Five lead batteries stand side by side on the steel floor of a mower's equipment box. This piece keeps them from sliding.

- Batteries: each 181 x 77 x 170 mm and 6 kg. The row measures 386 mm and varies by a few millimetres with the make.
- A padded bar presses them down from above; its two bolts pass the floor 210 mm to each side of the row's middle.
- Allow for slopes of 45 degrees in any direction, with jolts.
- Batteries must lift straight out and must not rattle.
- Water that gets in has to drain away.
- The piece stays in the box for life.
- Needed: 300 a year.

On a 45 degree slope the row pushes with 30 x 9.81 x 0.71 = 208 N. The bar above stops tipping, so only the feet need holding, and a tray 25 mm high is enough. It is folded from one 2 mm sheet of DC01 and welded to the floor.

Inside it measures 186 x 402 mm. That leaves 2.5 mm at each side of a battery, and 8 mm at each end of the row. A foam strip squeezed into each end takes up the difference between makes and stops the rattle. The end walls stand 203 mm from the middle, clear of the bar's bolts.

An end wall is 160 mm long. If the 208 N acts 14 mm above its fold, it is bent to 27 MPa, which leaves room for jolts. The four corners are notched out and stay open. This saves welding them, and water runs out there.

The part in build123d (millimetres):

```python
"""Battery tray."""

from functools import cache
from build123d import *

SHEET = 2
BATTERY = (181, 77, 170)
BATTERY_STEP = 77.2
BATTERY_COUNT = 5
TRAY_W = 186
TRAY_H = 25
TRAY_END_W = 160
FOAM_GAP = 8


def outline(*points):
    """A polygon; a third number rounds that corner."""
    corners = [tuple(p)[:2] for p in points]
    turning = sum(a[0] * b[1] - a[1] * b[0] for a, b in zip(corners, corners[1:] + corners[:1]))
    with BuildSketch() as shape:
        Polygon(*(corners if turning > 0 else corners[::-1]), align=None)
        for x, y, r in [p for p in points if isinstance(p, tuple) and len(p) == 3]:
            fillet(shape.vertices().sort_by_distance((x, y, 0))[0], r)
    return shape.sketch


def folded(points, t, r):
    """The section of sheet t thick whose middle runs through the points, bent to the inside radius r."""
    line = [Vector(p) for p in points]
    normals = [Vector(a.Y - b.Y, b.X - a.X).normalized() for a, b in zip(line, line[1:])]
    sides = ([], [])
    for p, a, b in zip(line, normals[:1] + normals, normals + normals[-1:]):
        turn = a.cross(b).Z
        for side, sign in zip(sides, (1, -1)):
            q = p + (a + b) * (sign * t / 2 / (1 + a.dot(b)))
            side.append((q.X, q.Y, r if sign * turn > 0 else r + t) if abs(turn) > 1e-6 else (q.X, q.Y))
    return outline(*sides[0], *reversed(sides[1]))


BATTERY_ROW = (BATTERY_COUNT - 1) * BATTERY_STEP + BATTERY[1]
TRAY_HALF = BATTERY_ROW / 2 + FOAM_GAP


@cache
def make_battery_tray():
    with BuildPart() as tray:
        for plane, inside, half in ((Plane.XZ, TRAY_W / 2, BATTERY_ROW / 2), (Plane.YZ, TRAY_HALF, TRAY_END_W / 2)):
            wall = inside + SHEET / 2
            extrude(plane * folded([(-wall, TRAY_H), (-wall, SHEET / 2), (wall, SHEET / 2), (wall, TRAY_H)], SHEET, SHEET), half, both=True)
    return tray.part


result = make_battery_tray()
```
